Two people roll a rebar bender of up to 450 kg by hand over concrete slabs and through an 850 mm opening, on four wheels that turn on fixed 20 mm steel axles, 60 mm above the ground. Measured outward from the face of the plate that holds the axle, a retaining washer sits at 34 mm and the axle ends at 46 mm, where it should not catch on a door frame; a body panel stands 1.2 mm out and comes down to 50 mm above the axle, and the two opposite plate faces are 660 mm apart. At work on an uneven floor, two diagonal wheels may carry everything, (4,415 N + 1,200 N of bar) / 2 = 2,800 N each, among rain, grit and mill scale; the yearly need is 2,400.

Grey iron suits a wheel that rolls now and then at walking pace: it runs on the steel axle without a bearing. At 2,400 a year a pattern pays, so the wheel is sand cast, and only the hub's two ends are faced and the bore cut.

The diameter is 120 mm, from the axle's height. The 33 mm hub fills the space between plate and washer with 0.5 mm free at each end. In the 20.5 mm bore the mean pressure is 2,800 / (20 × 33) = 4.2 MPa, with about four times that at the outer end: the load stands 5.5 mm inside it, so only 3 × 5.5 = 16.5 mm of the loose bore bears, and the peak is 2 × 2,800 / (20 × 16.5) = 17 MPa. That is little for iron that stands still under it.

The 40 mm tread is set outward from the hub, from 8 to 48 mm. It clears the panel by 6.8 mm and shields the axle's end, and the machine is 660 + 2 × 48 = 756 mm wide.

A 6 mm web with five holes joins hub and rim. The mould parts at the web, and the tread tapers 1.5 degrees to both sides so that the pattern draws.

The part in build123d (millimetres):

```python
"""Wheel. Z runs outward along the axle; z = 0 is the middle of web and tread, 28 mm out from the plate's face."""

from math import cos, radians, sin, tan
from build123d import *

def polar(radius, angle, about=(0, 0)):
    """The point at a radius and angle from another."""
    return (about[0] + radius * cos(radians(angle)), about[1] + radius * sin(radians(angle)))


WHEEL_D = 120
WHEEL_W = 40
WHEEL_RIM = 4
WHEEL_WEB = 6
WHEEL_BORE, WHEEL_HUB_D, WHEEL_HUB_IN, WHEEL_HUB_OUT = 20.5, 36, 27.5, 5.5
WHEEL_HOLES, WHEEL_HOLE_D, WHEEL_HOLE_R = 5, 20, 37
WHEEL_SEAM, WHEEL_SEAM_WAY = 0.6, 100  # a V groove across the tread: depth, place in degrees
DRAFT = 1.5
BOSS_FILLET = 3
SIDES = (-1, 1)


def half_section(points):
    """A section (radius, z) to revolve about Z."""
    with BuildSketch(Plane.XZ) as section:
        with BuildLine():
            Polyline(*points, close=True)
        make_face()
    return section.sketch


def circles_at(piece, z):
    """The round edges at a height, the smallest first."""
    return piece.edges().filter_by(GeomType.CIRCLE).filter_by_position(Axis.Z, z - 0.01, z + 0.01).sort_by(SortBy.RADIUS)


def wheel_casting(stock=0):
    """Parted at the web; +Z is outward. The hub is cast longer by stock."""
    tread, hub, web, half = WHEEL_D / 2, WHEEL_HUB_D / 2, WHEEL_WEB / 2, WHEEL_W / 2
    edge, inner, outer = tread - half * tan(radians(DRAFT)), -WHEEL_HUB_IN - stock, WHEEL_HUB_OUT + stock
    rim = edge - WHEEL_RIM
    with BuildPart() as wheel:
        revolve(half_section([(0, inner), (hub - 1, inner), (hub, -web), (rim - 0.6, -web), (rim, -half), (edge, -half), (tread, 0),
                              (edge, half), (rim, half), (rim - 0.6, web), (hub + 2.5, web), (hub - stock, outer), (0, outer)]), Axis.Z)
        fillet(circles_at(wheel, web) + circles_at(wheel, -web), BOSS_FILLET)
        with PolarLocations(WHEEL_HOLE_R, WHEEL_HOLES):
            add(web_hole(WHEEL_HOLE_D, WHEEL_WEB), mode=Mode.SUBTRACT)
        with BuildSketch(mode=Mode.PRIVATE) as seam, PolarLocations(tread, 1, WHEEL_SEAM_WAY):
            RegularPolygon(WHEEL_SEAM, 4)
        for side in SIDES:
            extrude(seam.sketch, half + 1, (*polar(edge - tread, WHEEL_SEAM_WAY), side * half), mode=Mode.SUBTRACT)
    return wheel.part


def web_hole(d, web):
    """A cast hole, drafted both ways from the middle of a web."""
    mouth = d / 2 + web * tan(radians(2 * DRAFT))
    with BuildPart() as hole:
        revolve(half_section([(0, -web), (mouth, -web), (d / 2, 0), (mouth, web), (0, web)]), Axis.Z)
    return hole.part


with BuildPart() as wheel:
    add(wheel_casting())
    Hole(WHEEL_BORE / 2)

result = wheel.part
```
